Each suction pad of a stone lifter needs a ring that keeps air out between an aluminium plate and sawn, wet, uneven slabs, at up to 80 kPa below the atmosphere. Taking the plate's pocket floor as datum, the pocket is 510 x 310 mm with 55 mm corners and a rim 3 mm deep; inside the ring stands a stop plate of 469 x 269 mm with 34.5 mm corners, and the stone comes to rest 6.8 mm from the floor. The pad must hold 4.9 kN at 60 kPa, worn rings are peeled out and replaced, and 1,200 a year go into new lifters.

Uneven stone calls for something that follows it under little force: closed-cell sponge rubber, which doesn't let air through its body. A flat ring is cut from sheet in one stroke of a steel-rule die, and it is glued in, so it can be peeled out.

The sheet is 10 mm thick. The stone stops at 6.8 mm, so the ring is squeezed by 3.2 mm, about a third. An 8 mm ring would have only 1.2 mm to take up hollows.

Outside it is 0.3 mm smaller than the pocket all round, so it drops in. Inside it measures 470 x 270 mm, 0.5 mm clear of the stop plate, which also keeps the vacuum from drawing it inward. That area holds 0.126 m² × 60,000 Pa = 7.6 kN.

CAD program (build123d, mm):

```python
"""Pad seal."""

from build123d import *

PAD_L = 520
PAD_W = 320
PAD_R = 60
SEAL_T = 10
SEAL_W = 20
SEAL_PLAY = 0.3
PAD_RIM = 5


def slab(w, h, r, z0, z1, mode=Mode.ADD, plane=Plane.XY, centre=(0, 0)):
    with BuildSketch(plane.offset(z0)) as outline, Locations(centre):
        RectangleRounded(w, h, r)
    extrude(outline.sketch, z1 - z0, dir=plane.z_dir, mode=mode)


def pad_outline(inset, z0, z1, mode=Mode.ADD):
    slab(PAD_L - 2 * inset, PAD_W - 2 * inset, PAD_R - inset, z0, z1, mode)


with BuildPart() as p:
    pad_outline(PAD_RIM + SEAL_PLAY, 0, SEAL_T)
    pad_outline(PAD_RIM + SEAL_W, 0, SEAL_T, Mode.SUBTRACT)

result = p.part
```
